On each arm of a spraying drone, something has to hold the motor on the end of a carbon tube 40 mm in diameter. Datum: the tube's axis under the motor's axis, x outward, z up.
- The motor's flat underside lies at z 23. It is 61 mm wide and has M3 threads at x ±35, y ±26.5, screwed from below.
- Leads rise through a 24 mm hole in the tube's top at x -12.
- The tube has 3.1 mm cross holes at x 35 on both flanks, drilled in a jig, which set the motor upright.
- On two arms a spray bar hangs from a 40 x 36 mm flange at z -36.5, by M3 screws at x -24 and 6, y ±14.
- A lamp covers the tube from x 42 outward.
- Loads: 265 N of lift and 11 N m of motor torque about the upright axis.
- The motor must come off, and the tube must not be crushed locally.
- 8,000 a year, outdoors, among crop chemicals.

Bore, motor flange, clamping ears and spray-bar sole all run along the tube, so one extruded section in 6063-T6 gives them together. At 8,000 a year the die pays. The bar is sawn to 84 mm, milled, drilled and anodised.

The ring is 47 mm outside and bored 40.04, a wall of about 3.5 mm. A 2 mm slit below lets three M4 screws draw it shut along its whole length, which spreads the grip on the thin tube. Clinch nuts in one ear give them steel threads.

The top flange is 62 mm wide and 3.5 thick, and leaves the motor screws reachable from below. A 24 mm hole passes the leads. M3 threads in both flanks at x 35 take locating screws that reach into the tube's jig-drilled holes, so friction alone doesn't keep the motor upright.

The sole is milled back to 42 mm, enough for the spray bar's flange. All four clamps have it, so there is one part to stock. Windows in the flanks take out metal.

CAD program (FreeCAD, mm):

```python
"""Tube clamp."""

import math
import FreeCAD as App
import Part
from FreeCAD import Vector

CLEAR = {2.9: 3.2, 3: 3.4, 3.5: 3.9, 4: 4.5, 5: 5.1, 6: 6.2}
LOCATOR_X = 35
TUBE_D = 40
CLAMP_L, CLAMP_D, CLAMP_TOP, CLAMP_FOOT, CLAMP_SLIT = 84, 47, 23, -36.5, 2
CLAMP_EAR, CLAMP_SCREW_Z, CLAMP_SCREWS, CLAMP_WINDOWS, CLAMP_WINDOW = 7, -27.5, (-30, 0, 30), (-22, 22), (30, 8)
CLAMP_FLANGE, CLAMP_SOLE = (31, 3.5), (18, 3.5)  # half width and thickness
SOLE_X, CLAMP_WINDOW_FLOOR, CLINCH = (-30, 12), 12, (7.9, 5.4, 2, 0.9)  # the M4 clinch nuts: body, shank and their heights
LEAD_HOLE_X = -12
LEAD_HOLE_D = 24
BASE_SCREWS = [(x, y) for x in (-35, 35) for y in (-26.5, 26.5)]
BAR_X = -9
BAR_SCREWS = [(x, y) for x in (-15, 15) for y in (-14, 14)]
SIDES = (-1, 1)
Y = Vector(0, 1, 0)
Z = Vector(0, 0, 1)


def stadium(length, width, x, y):
    """An upright slot in the plane at y, centred on x."""
    r, h = width / 2, (length - width) / 2
    return Part.Face(Part.Wire([
        Part.LineSegment(Vector(x + r, y, -h), Vector(x + r, y, h)).toShape(),
        Part.Arc(Vector(x + r, y, h), Vector(x, y, h + r), Vector(x - r, y, h)).toShape(),
        Part.LineSegment(Vector(x - r, y, h), Vector(x - r, y, -h)).toShape(),
        Part.Arc(Vector(x - r, y, -h), Vector(x, y, -h - r), Vector(x + r, y, -h)).toShape(),
    ]))


def drill(at, along, d, depth):
    return Part.makeCylinder(d / 2, depth, Vector(*at), along)


def clamp_section(x):
    """The extruded section, in (y, z)."""
    outer, inner, slit = CLAMP_D / 2, TUBE_D / 2 + 0.02, CLAMP_SLIT / 2
    flange_z = CLAMP_TOP - CLAMP_FLANGE[1]
    flange_y = math.sqrt(outer**2 - flange_z**2)
    ear_z = -math.sqrt(outer**2 - CLAMP_EAR**2)
    slit_z = -math.sqrt(inner**2 - slit**2)
    sole_z = CLAMP_FOOT + CLAMP_SOLE[1]

    foot = [(slit, slit_z), (slit, CLAMP_FOOT), (CLAMP_SOLE[0], CLAMP_FOOT),
            (CLAMP_SOLE[0], sole_z), (CLAMP_EAR, sole_z), (CLAMP_EAR, ear_z)]
    flange = [(flange_y, flange_z), (CLAMP_FLANGE[0], flange_z), (CLAMP_FLANGE[0], CLAMP_TOP)]
    right_foot = [Vector(x, y, z) for y, z in foot]
    left_foot = [Vector(x, -y, z) for y, z in reversed(foot)]
    top = [Vector(x, y, z) for y, z in flange] + [Vector(x, -y, z) for y, z in reversed(flange)]

    return Part.Face(Part.Wire([
        *Part.makePolygon(right_foot).Edges,
        Part.Arc(right_foot[-1], Vector(x, outer, 0), top[0]).toShape(),
        *Part.makePolygon(top).Edges,
        Part.Arc(top[-1], Vector(x, -outer, 0), left_foot[0]).toShape(),
        *Part.makePolygon(left_foot).Edges,
        Part.Arc(left_foot[-1], Vector(x, 0, inner), right_foot[0]).toShape(),
    ]))


LOCATOR_HOLES = [((LOCATOR_X, out * CLAMP_D / 2, 0), Y * -out, 3, 7) for out in SIDES]  # their screws reach through the tube's wall
CLAMP_HOLES = [*(((x, y, CLAMP_TOP), -Z, CLEAR[3], 4) for x, y in BASE_SCREWS), ((LEAD_HOLE_X, 0, CLAMP_TOP), -Z, LEAD_HOLE_D, 8),
               *(((x, CLAMP_EAR, CLAMP_SCREW_Z), -Y, CLEAR[4], CLAMP_EAR - 0.5) for x in CLAMP_SCREWS),
               *(((x, -CLAMP_EAR, CLAMP_SCREW_Z), Y, CLINCH[1], CLAMP_EAR - 0.5) for x in CLAMP_SCREWS),
               *(((BAR_X + x, y, CLAMP_FOOT), Z, 3, 7) for x, y in BAR_SCREWS),
               *(((x, out * CLAMP_D / 2, 0), Y * -out, 3, 4.5) for x in (-7, 7) for out in SIDES), *LOCATOR_HOLES]

clamp = clamp_section(-CLAMP_L / 2).extrude(Vector(CLAMP_L, 0, 0))
for out, x in zip(SIDES, SOLE_X):
    end = out * CLAMP_L
    clamp = clamp.cut(Part.makeBox(abs(end - x), 60, CLAMP_SOLE[1], Vector(min(x, end), -30, CLAMP_FOOT)))
    for window_x in CLAMP_WINDOWS:
        window = stadium(*CLAMP_WINDOW, window_x, out * CLAMP_WINDOW_FLOOR)
        clamp = clamp.cut(window.extrude(Y * (out * (CLAMP_D - CLAMP_WINDOW_FLOOR))))
for hole in CLAMP_HOLES:
    clamp = clamp.cut(drill(*hole))

result = clamp
Part.show(result)
```
